- Two of these turn the BT30 tool holder with the spindle of a small milling machine. With 300 machines, that is 600 a year.
- Spindle nose: 76 mm across, with a slot 16 wide and 16 deep right across its face. An M6 thread stands in the slot's floor, 27 mm from the axis.
- The taper's mouth, 31.75 mm across, must stay free for the holder.
- Holder: its two slots take keys 15.9 mm wide that stand 8 mm ahead of the nose face.
- An automatic changer pushes holders on along the axis, 500,000 times, with small errors of angle.
- Torque is 20 N m, shared by two keys. At the taper's edge that would be 20 / (2 x 0.0159) = 630 N each.
- Coolant and steel chips strike the nose.

The key has to fill the nose slot, stand 8 mm proud and survive half a million holders sliding over it. It is milled from 20MnCr5, case hardened, and ground on the flanks to 15.9 mm.

Its height is 16 + 8 = 24 mm, so it rests on the slot's floor. The slot's walls take the torque and the screw only holds the key down. It reaches from 16.5 to 35 mm off the axis: 0.6 mm clear of the taper's mouth, and over 2 mm inside the nose's rim.

All front edges have a 1.2 mm chamfer, which leads the holder's slots on when the angle is slightly out. The upright corners are rounded 1.5 mm.

One M6 socket screw goes through a 6.6 mm hole. Its 6 mm high head lies in a seat 7 mm deep, so it stays 1 mm below the front face. The 11 mm seat leaves about 2.5 mm of steel at each flank behind the chamfer.

The part in CadQuery (millimetres):

```python
"""Drive key. X = 0 is the spindle's axis. Z = 0 is the key's front face, 8 mm ahead of the nose face, and Z runs back to the slot's floor."""

import cadquery as cq

KEY_W = 15.9
KEY_H = 24
KEY_IN = 16.5
KEY_OUT = 35
KEY_R = 27

KEY_HOLE, KEY_SEAT, KEY_SEAT_DEPTH = 6.6, 11, 7
KEY_CORNER, KEY_LEAD = 1.5, 1.2  # the chamfer leads the holder's slots on

key = (
    cq.Workplane("XY", origin=(KEY_IN, 0, 0))
    .box(KEY_OUT - KEY_IN, KEY_W, KEY_H, centered=(False, True, False))
    .edges("|Z")
    .fillet(KEY_CORNER)
    .faces("<Z")
    .chamfer(KEY_LEAD)
    .faces("<Z")
    .workplane(origin=(KEY_R, 0, 0))
    .cboreHole(KEY_HOLE, KEY_SEAT, KEY_SEAT_DEPTH)
)

result = key
```
